- Job: hang in a 45 degree rotor at 14,000 x g, carry a filter insert, catch its filtrate, and close both the insert and itself.
- Heights are from the tip. Rotor hole 11.0; tube length 40.
- Insert: 29.2 long, 9.3 at its widest, foot 9.2 with two flats 8.5 apart. It stands at 17.4, either way up, with its upper end at 46.6.
- Insert's mouth: bore 7.45, with a 7.35 ridge 1.65 below a flat rim.
- At least 500 µl of filtrate must fit below the insert and reach the bottom freely.
- Air must enter the closed insert on the side facing the rotor's centre. The bare tube must shut tight.
- Loads: 175 N from the insert, 262 N in all at the rotor's rim.
- Water, 70% ethanol, 0 to 40 °C.
- 500,000 a year.

So that the closure can't be lost, I mould tube, strap and cap as one polypropylene piece with 0.3 mm hinges. The outer hinges are 11 apart, so the strap stands upright when the cap is on the insert.

The barrel is 10.8 for the 11.0 hole, under a 12.4 flange. The bore narrows from 9.5 to 9.35 at the seat, so a 9.3 insert still passes. That leaves a wall of about 0.65, and the flange needs a spin test.

Twelve ribs end at 17.4 and carry the insert. Filtrate runs between them, where a full ledge would trap it. About 640 µl fits below.

The cap has two thin skirts. The inner lip, 7.55, snaps behind the insert's ridge. The outer bead, 9.6, does the same behind a 9.4 ridge in the tube's own mouth. A groove 0.6 wide across the lip, on the strap's side, lets air in. It misses the bead's crest, so the bare tube seals.

The part in CadQuery (millimetres):

```python
"""Tube."""

from math import radians, sqrt, tan
import cadquery as cq

DRAFT, CORE_DRAFT, EDGE_R = 3, 0.5, 0.2
TUBE_D, TUBE_LOW_D, TUBE_H = 10.8, 10.55, 40
FLANGE_D, FLANGE_T, ROOT_R = 12.4, 1.3, 0.3
CONE_H, TIP_D, TIP_R = 7.1, 3.6, 0.6
MOUTH_D, SEAT_D, SUMP_D = 9.5, 9.35, 9.15  # the inverted insert passes down to the ribs
FLOOR_D, FLOOR_T, SUMP_H = 2.9, 0.9, 7.6
RIBS, RIB_W, RIB_CREST_D, SEAT_Z = 12, 1.3, 6.6, 17.4
DECK_Z = TUBE_H - FLANGE_T  # underside of flange, strap and cap
STRAP_W = 3.6
STRAP_T, HINGE_T, HINGE_LAND, HINGE_R = 0.8, 0.3, 1.5, 1.1
CAP_X, HINGE_REACH = -25, 7
ROOT_X, FOLD_X, NECK_X = -HINGE_REACH, -13, CAP_X + HINGE_REACH
DISC_D, DISC_T = 11.8, 1.4
TAB_REACH, TAB_W, TAB_T = 9.2, 8, 0.9
STEP_ROOT_D, STEP_D, STEP_H, BEAD_H = 9.6, 9.2, 2, 1.3
PLUG_ROOT_D, PLUG_D, PLUG_H, LIP_H = 7.4, 7.3, 2.4, 0.7
SKIRT_WALL, SKIRT_DRAFT, NOSE_R = 0.35, 2, 0.15  # step and plug are two springy skirts on the disc
VENT_W, VENT_DEPTH = 0.6, 0.1  # lets air into the capped insert as the filtrate leaves
CAP_H = DISC_T + STEP_H
SEAL_PRESS, CATCH = 0.1, 0.1  # on the diameter: the bead over the bore, the ridge under it
RIDGE_GAP, RIDGE_BACK, LEAD_ANGLE = 0.4, 0.1, 10
BEAD_DEPTH = STEP_H - BEAD_H / 2
COLLAR_BORE = 7.45


def mouth(bore_d, rim_z, crest_depth):
    """Half outline of a bore's upper end: ridge, lead-in and rim."""
    ridge_r, ridge_z = (bore_d - CATCH) / 2, rim_z - crest_depth + RIDGE_GAP
    lead_r = ridge_r + (rim_z - EDGE_R - ridge_z) * tan(radians(LEAD_ANGLE))
    return [(bore_d / 2, ridge_z - RIDGE_BACK), (ridge_r, ridge_z), (lead_r, rim_z - EDGE_R), (lead_r + EDGE_R, rim_z), (0, rim_z)]


def cap():
    """Open side up: the lip on the narrow plug snaps into the insert, the bead on the wide step into the bare tube."""
    # disc and thumb tab
    tab_r = TAB_W / 2
    tab_root_x = -sqrt((DISC_D / 2) ** 2 - tab_r**2)
    part = (
        cq.Workplane("XY")
        .moveTo(tab_root_x, -tab_r)
        .threePointArc((DISC_D / 2, 0), (tab_root_x, tab_r))
        .lineTo(tab_r - TAB_REACH, tab_r)
        .threePointArc((-TAB_REACH, 0), (tab_r - TAB_REACH, -tab_r))
        .close()
        .extrude(DISC_T, taper=DRAFT)
    )
    # the tab thins toward its tip
    part = part.cut(
        cq.Workplane("XZ")
        .polyline([(-TAB_REACH, TAB_T), (-DISC_D / 2, DISC_T), (-TAB_REACH, DISC_T)])
        .close()
        .extrude(TAB_W, both=True)
    )
    for root_d, d, top, bead_h, bore_d in ((STEP_ROOT_D, STEP_D, CAP_H, BEAD_H, MOUTH_D),
                                           (PLUG_ROOT_D, PLUG_D, CAP_H + PLUG_H, LIP_H, COLLAR_BORE)):
        inside = d / 2 - SKIRT_WALL
        corner_r = inside - (top - DISC_T) * tan(radians(SKIRT_DRAFT))
        outline = (
            cq.Workplane("XZ")
            .moveTo(d / 2, top - bead_h)
            .lineTo(root_d / 2, DISC_T)
            .lineTo(corner_r, DISC_T)
            .lineTo(inside, top)
            .lineTo(d / 2, top)
            .threePointArc(((bore_d + SEAL_PRESS) / 2, top - bead_h / 2), (d / 2, top - bead_h))
            .close()
            .val()
        )
        skirt = cq.Face.makeFromWires(outline)
        skirt = skirt.fillet2D(NOSE_R, [v for v in skirt.Vertices() if abs(v.Z - top) < 1e-4])
        part = part.union(cq.Workplane("XZ").add(skirt).revolve(360, (0, 0, 0), (0, 1, 0)))
        part = part.edges("%CIRCLE").filter(lambda e: abs(e.radius() - corner_r) < 1e-4).fillet(EDGE_R)
    # The vent crosses the lip and the step's nose on the strap's side, which faces the rotor's centre and stays dry
    vent = (
        cq.Workplane("XY", origin=((PLUG_ROOT_D + STEP_D - PLUG_D) / 2, 0, CAP_H - VENT_DEPTH))
        .rect(STEP_D - PLUG_D, VENT_W)
        .extrude(PLUG_H + VENT_DEPTH, taper=-CORE_DRAFT)
    )
    return part.cut(vent)


def bore():
    """The room in the tube. The ribs carry the insert either way up, and filtrate passes between them."""
    part = (
        cq.Workplane("XZ")
        .polyline([(0, FLOOR_T), (FLOOR_D / 2, FLOOR_T), (SUMP_D / 2, SUMP_H), (SEAT_D / 2, SEAT_Z),
                   *mouth(MOUTH_D, TUBE_H, BEAD_DEPTH)])
        .close()
        .revolve(360, (0, 0, 0), (0, 1, 0))
        .edges("<Z")
        .fillet(TIP_R)
    )
    ribs = (
        cq.Workplane("YX", origin=(0, 0, SEAT_Z))  # facing down
        .polarArray(SEAT_D / 2, 180 / RIBS, 360, RIBS)
        .slot2D(SEAT_D - RIB_CREST_D, RIB_W)
        .extrude(SEAT_Z, taper=-CORE_DRAFT)
    )
    return part.cut(ribs)


tube = (
    cq.Workplane("XZ")
    .polyline([(0, 0), (TIP_D / 2, 0), (TUBE_LOW_D / 2, CONE_H), (TUBE_D / 2, DECK_Z), (FLANGE_D / 2, DECK_Z),
               (FLANGE_D / 2, TUBE_H), (0, TUBE_H)])
    .close()
    .revolve(360, (0, 0, 0), (0, 1, 0))
    .edges("<Z")
    .fillet(TIP_R)
    .edges(">Z")
    .fillet(2 * EDGE_R)
    .edges("%CIRCLE")
    .filter(lambda e: abs(e.radius() - TUBE_D / 2) < 1e-4)
    .fillet(ROOT_R)
)

# strap with three living hinges
hinges = (
    cq.Workplane("XZ")
    .pushPoints([(x, DECK_Z + HINGE_T + HINGE_R) for x in (ROOT_X, FOLD_X, NECK_X)])
    .slot2D(HINGE_LAND + 2 * HINGE_R, 2 * HINGE_R)
    .extrude(STRAP_W, both=True)
)
strap = (
    cq.Workplane("XZ")
    .moveTo(CAP_X / 2, DECK_Z + STRAP_T / 2)
    .rect(-CAP_X - TUBE_D, STRAP_T)
    .extrude(STRAP_W / 2, both=True)
    .cut(hinges)
)

result = tube.union(strap).union(cap().translate((CAP_X, 0, DECK_Z))).cut(bore())
```
